The worktop for a 30-inch bathroom vanity: 762 wide, 2,000 a year. Water must wipe straight into a basin fixed underneath, so the opening's edge is always wet.

Datum: middle of the rear edge, which touches the wall. The case below is 740 wide and 470 deep, with sides 18 thick, a rail 18 wide along the rear and one 60 wide along the front. The front may reach 520.

The basin's mouth is 392 x 262 with 14 mm corners, centred 247 forward. Four clips hold it with M6 screws that reach 9.5 into the top, 236 either side, 167 and 327 forward. A person leaning into the bowl presses down with 500 N, 232 forward and 50 to one side; the basin and its water add 140 N. The faucet needs three 35 mm holes, 48 forward and 101.5 apart, and can clamp up to 30 of thickness.

A wet opening edge rules out any board with a core that swells. I use acrylic solid surface, 18 thick, which is the same all through and can be routed from both faces and polished.

The slab is 483 deep, so it overhangs the case by 13 in front and 11 at each side. The opening is 390 x 260 with 12 mm corners. It covers the basin's edge by 1 mm along the sides and 0.6 mm at the corners, and the round corners keep cracks from starting.

The clips load the strips beside the opening, 157 wide between it and the case's side. The strip nearer the person takes 303 N of the push and 70 N of the weight: 215 N at its rear clip and 158 N at its front one. Spanning from rail to rail, that gives about 25 Nm there. Over 157 x 18 mm that is about 3 MPa.

An overtightened screw could strip a thread cut in acrylic, so each clip screw gets a brass anchor, 10 x 12, set in epoxy. Its hole is 10.2 across and 12.5 deep, leaving 5.5 mm below the polished face. Outer edges are rounded by 1.5 mm for hands and cloths.

The model, in OpenSCAD:

```openscad
/*
Top. The origin is on the underside at the middle of the case, 235 in front of the rear edge; +Y points to the wall and +Z up.
*/

$fn = 96;

DEPTH = 470;
REAR = DEPTH / 2;

TOP_W = 762;
TOP_D = 483;
TOP_T = 18;
TOP_CORNER = 3;
TOP_EASE = 1.5;
EASE_STEPS = 8;

OPENING_W = 390;
OPENING_D = 260;
OPENING_R = 12;
BASIN_Y = -12;

RIM = 25;
CLIP_X = OPENING_W / 2 + RIM + 16;
CLIP_PITCH = 160;
TOP_INSERT_HOLE = 10.2;
TOP_INSERT_DEEP = 12.5;

// standard 8 inch widespread holes
FAUCET_HOLE = 35;
SPREAD = 203;
FAUCET_Y = REAR - 48;

eps = 0.01;

// Outline of a rounded rectangle at height z, grown by grow on all sides
function rounded_ring(width, depth, corner, grow, z) =
    let (steps = $fn / 4)
    [for (q = [0:3], i = [0:steps])
        let (
            a = 90 * (q + i / steps),
            sx = (q == 0 || q == 3) ? 1 : -1,
            sy = q < 2 ? 1 : -1
        )
        [sx * (width / 2 - corner) + (corner + grow) * cos(a),
         sy * (depth / 2 - corner) + (corner + grow) * sin(a),
         z]];

// Board with quarter-round edges at both faces: flare = -1 rounds them in,
// flare = 1 spreads them out for a cutter, which runs past the faces by over
module rounded_board(width, depth, corner, y, flare = -1, over = 0) {
    lower = [for (i = [0:EASE_STEPS])
        let (a = 90 * (1 - i / EASE_STEPS))
        [flare * TOP_EASE * (1 - cos(a)), TOP_EASE * (1 - sin(a))]];
    upper = [for (i = [EASE_STEPS:-1:0]) [lower[i][0], TOP_T - lower[i][1]]];
    levels = concat(
        over > 0 ? [[flare * TOP_EASE, -over]] : [],
        lower,
        upper,
        over > 0 ? [[flare * TOP_EASE, TOP_T + over]] : []
    );
    n = 4 * ($fn / 4 + 1);
    last = len(levels) - 1;

    translate([0, y, 0])
        polyhedron(
            points = [for (l = levels)
                each rounded_ring(width, depth, corner, l[0], l[1])],
            faces = concat(
                [[for (i = [0:n - 1]) i]],
                [for (k = [0:last - 1], i = [0:n - 1])
                    let (
                        j = (i + 1) % n,
                        low = k * n,
                        high = low + n
                    )
                    each [[low + i, high + i, high + j],
                          [low + i, high + j, low + j]]],
                [[for (i = [n - 1:-1:0]) last * n + i]]
            ),
            convexity = 4
        );
}

module top() {
    difference() {
        rounded_board(TOP_W, TOP_D, TOP_CORNER, REAR - TOP_D / 2);
        rounded_board(OPENING_W, OPENING_D, OPENING_R, BASIN_Y, flare = 1, over = eps);
    }
}

module faucet_holes() {
    for (x = [-SPREAD / 2, 0, SPREAD / 2])
        translate([x, FAUCET_Y, -eps])
            cylinder(d = FAUCET_HOLE, h = TOP_T + 2 * eps);
}

module insert_holes() {
    for (x = [-CLIP_X, CLIP_X], y = [-CLIP_PITCH / 2, CLIP_PITCH / 2])
        translate([x, BASIN_Y + y, -eps])
            cylinder(d = TOP_INSERT_HOLE, h = TOP_INSERT_DEEP + eps);
}

difference() {
    top();
    faucet_holes();
    insert_holes();
}
```
